The start button of a thrown toy needs a frame that guides its cap and keeps it from falling out. All heights run outward from the hub's centre along the button's axis. The hub's wall lies from 43.8 to 46.3 mm with a 31.7 mm hole, and a trim ring of 31.6 mm bore stands on it up to 49.4 mm. The cap is 26 mm across with a 28.6 mm flange whose top rests at 45 mm; it moves 1 mm inward, and a switch pushes it back with 3.5 N. A circuit board's face lies at 41.9 mm; the board is a strip 43.2 × 15 mm with a screw near each end. Two 4.6 mm bosses of the trim ring pass inward at 18.3 mm either side of the axis, for the screws that draw ring and board together. A thumb may land on the rim with 100 N. Make 50,000 a year.

Ring and board are already drawn together by screws, so this part only needs to be caught between them. Its flange, 35.2 mm across and 1.9 mm thick, fills the space between the hub's wall and the board. Two notches 4.9 mm wide let the bosses through. A thumb on the rim pushes the flange onto the board. Right beside a screw, that screw takes about 100 × (18.3 + 14)/36.6 = 88 N. The board is narrow and bears the flange only near the screws, so a thumb elsewhere tips the part about the line of the screws until the flange's far side bears on the hub's wall. Midway between the screws, each takes about 100 × (14 + 17.6)/(2 × 17.6) = 90 N. At 45° to their line the thumb is 9.9 mm off it, the wall adds 100 × 9.9/17.6 = 56 N, and the nearer screw takes up to 156/2 + 100 × 9.9/36.6 = 105 N; the screws must hold that.

The sleeve is 31.4 mm outside and passes the wall with 0.15 mm of play a side. Its 26.4 mm bore guides the cap with 0.2 mm a side. Below 45 mm the bore widens to 29 mm, and that step stops the cap's flange.

The top stands at 50.2 mm, 0.8 mm above the trim ring, with a bevelled outer edge. Inside, the part widens downward below the step and very slightly upward above it; outside, it narrows only upward. An ABS moulding therefore leaves a simple two-part tool without slides.

The model, in CadQuery:

```python
"""Start bezel."""

import cadquery as cq

FIT = 0.15  # play a side between mouldings
SMALL_POST_R = 2.3
HUB_WALL = 2.5
SKIRT_GAP = 1.6
CAP_FLANGE = 1.5
START_SEAT = 46.3
START_IN = START_SEAT - HUB_WALL
START_RING_TOP = 49.4
BEZEL_R, BEZEL_TOP = 15.7, 50.2
START_CAP_R = 13
BEZEL_FLANGE_R, START_FLANGE_R, START_BOARD_TOP = 17.6, 14.3, 41.9
START_SCREW_X = 18.3

bore, stop = START_CAP_R + 0.2, START_BOARD_TOP + SKIRT_GAP + CAP_FLANGE
bezel = (
    cq.Workplane("XZ")
    .polyline([
        (bore, stop), (START_FLANGE_R + 0.2, stop), (START_FLANGE_R + 0.3, START_BOARD_TOP), (BEZEL_FLANGE_R, START_BOARD_TOP), (BEZEL_FLANGE_R - 0.05, START_IN),
        (BEZEL_R, START_IN), (BEZEL_R - 0.08, START_RING_TOP + 0.1), (bore + 0.8, BEZEL_TOP), (bore + 0.08, BEZEL_TOP),
    ])
    .close()
    .revolve(360, (0, 0, 0), (0, 1, 0))
)
notches = (  # notches for the start ring's bosses
    cq.Workplane("XY", origin=(0, 0, START_BOARD_TOP))
    .pushPoints([(START_SCREW_X + 2, 0), (-START_SCREW_X - 2, 0)])
    .slot2D(4 + 2 * (SMALL_POST_R + FIT), 2 * (SMALL_POST_R + FIT))
    .extrude(START_IN - START_BOARD_TOP)
)

result = bezel.cut(notches)
```
